- Steadies the free end of a thin tube in a robot's last joint, and keeps the wires that pass behind it off its turning edge.
- Datum: the inner face of a fixed aluminium plate, 1.52 mm thick, with a 20 mm hole about the tube's axis. The hole may be slightly off centre.
- The tube is aluminium, 11.97 mm outside and 9.4 mm inside. It ends 1 mm before the datum, give or take 0.8 mm.
- A code ring turns with the tube, 4 mm inward of the datum.
- The tube turns up to 360 degrees each way, at 100 rpm.
- A 3.8 mm wire bundle passes close behind the plate; no wires run through this tube.
- No grease, as electronics are close by.
- 200 a year.

With no grease allowed, the bush has to run dry on aluminium. Acetal does that at 63 mm/s, and at 200 a year turning it from rod beats a mould.

The journal is 12.05 mm wide, 0.08 mm over the tube, and 3.5 mm long. It stays 0.5 mm short of the code ring. Its floor lies level with the plate's inner face, so the tube keeps its 1 mm of end room.

The nose is 19.75 mm in the 20 mm hole. This 0.25 mm lets the bush follow the tube when the plate sits off centre. A collar of 22.75 mm can't pass the hole, and the code ring shuts it in on the other side, so nothing needs to fasten it.

The opening is 9.1 mm, slightly less than the tube's, which covers the turning metal edge. It ends 1.5 mm behind the plate in a mouth of 2.5 mm radius, so wires that touch it meet rounded plastic.

CAD program (FreeCAD, mm):

```python
"""Tube bush 14."""

import math

import FreeCAD as App
import Part
from FreeCAD import Vector

SLIP = 0.03

RETAINER_T = 1.52
TUBE_BUSH_L, TUBE_BUSH_PLAY, TUBE_BUSH_FLOAT = 3.5, 0.08, 0.25  # length; play on the tube, and in the retainer

bush_d = 20
tube = (9.4, 12.7)
tube_seat = 12

way, journal, nose = tube[0] / 2 - 0.15, (tube_seat - SLIP + TUBE_BUSH_PLAY) / 2, (bush_d - TUBE_BUSH_FLOAT) / 2
mouth = -RETAINER_T - 1.5
rim = nose + 1.5
size = 0.3  # chamfer on each square outside corner
radius = 2.5  # rounding of the bore's mouth

# A section of (radius, z), revolved about z
points = [
    (way + radius, mouth),
    (nose - size, mouth), (nose, mouth + size),
    (nose, 0),
    (rim - size, 0), (rim, size),
    (rim, TUBE_BUSH_L - size), (rim - size, TUBE_BUSH_L),
    (journal + size, TUBE_BUSH_L), (journal, TUBE_BUSH_L - size),
    (journal, 0),
    (way + size, 0), (way, -size),
    (way, mouth + radius),
]
corners = [Vector(x, 0, z) for x, z in points]
edges = [Part.LineSegment(a, b).toShape() for a, b in zip(corners, corners[1:])]
reach = radius * (1 - math.sqrt(0.5))
edges.append(Part.Arc(corners[-1], Vector(way + reach, 0, mouth + reach), corners[0]).toShape())

section = Part.Face(Part.Wire(edges))
bush = section.revolve(Vector(0, 0, 0), Vector(0, 0, 1), 360)

result = bush
Part.show(result)
```
